We need the disc that rolls on the inside of a robot's rubber track. Discs run in pairs, one on each side of the track's guide horns. 20 per robot, 2,400 a year, and there is no budget for a mould.

Offsets are from the track's middle.
- Track: 100 mm wide; its running face is 51 mm from the axle's centre.
- Horns and a frame plate reach out to 28 mm. The horns rub along the disc in turns and may push it outward with 600 N.
- Bearing: 35 mm outside, 15.9 mm wide, from 31 to 46.9 mm. It must not walk out either way.
- A guard plate's inner face is at 54.5 mm.
- Load: up to 2,030 N; about 210 rpm.
- Wet, muddy, no lubrication; weight matters.

Without a mould, 2,400 discs a year come off the lathe. Acetal turns quickly, slides on rubber horns without grease and hardly swells in water, as nylon would. A disc weighs about 0.2 kg, half as much as in aluminium.

It is 102 mm in diameter and 19 mm wide. The back is plain, to guide the horns, and stands 1.45 mm clear of them. The bearing is pressed in with 0.08 mm of interference, against a lip with a 31 mm bore on the horns' side. When horns push the disc outward, that lip bears on the bearing. A circlip holds it the other way.

The circlip's groove ends level with the disc's outer face, so the hub stands 2 mm higher, to leave plastic beyond the groove. Without it the clip would have nothing to hold against. A shallow dish, 1.5 mm deep, lies between hub and rim.

CAD program (FreeCAD, mm):

```python
"""Wheel. z = 0 is the middle of its 19 mm width, 38.95 mm from the track's middle, and z points outward."""

import FreeCAD as App
import Part
from FreeCAD import Vector

WHEEL_R = 51
WHEEL_WIDTH, WHEEL_RIM, WHEEL_DISH, WHEEL_HUB_D = 19, 6, 1.5, 41
WHEEL_BOSS, WHEEL_LIP_D, WHEEL_FIT = 2, 31, 0.08  # the hub above the rim; the bearing's shoulder and its interference
CIRCLIP_GROOVE = (37, 1.6)
WHEEL_BEARING = (15, 35, 15.9)  # 3202-2RS: bore, outside, width


def outline(*corners):
    """A face in the XZ plane through corners (x, z)."""
    points = [Vector(x, 0, z) for x, z in corners]
    return Part.Face(Part.makePolygon(points + points[:1]))


radius = WHEEL_R
edge = 0.8

half, ring, hub, rim = WHEEL_WIDTH / 2, WHEEL_BEARING[2] / 2, WHEEL_HUB_D / 2, radius - WHEEL_RIM
seat, top = (WHEEL_BEARING[1] - WHEEL_FIT) / 2, half + WHEEL_BOSS
lip, groove = WHEEL_LIP_D / 2, CIRCLIP_GROOVE[0] / 2

section = outline(
    # the tread
    (lip, -half),
    (radius - edge, -half),
    (radius, -half + edge),
    (radius, half - edge),
    (radius - edge, half),
    # the dish between rim and hub
    (rim, half),
    (rim, half - WHEEL_DISH),
    (hub, half - WHEEL_DISH),
    (hub, top - edge),
    (hub - edge, top),
    # the bearing's seat, with the circlip's groove
    (seat + 0.4, top),
    (seat, top - 0.6),
    (seat, ring + CIRCLIP_GROOVE[1]),
    (groove, ring + CIRCLIP_GROOVE[1]),
    (groove, ring),
    (seat, ring),
    (seat, -ring),
    (lip, -ring),
)

result = section.revolve(Vector(0, 0, 0), Vector(0, 0, 1), 360)
Part.show(result)
```
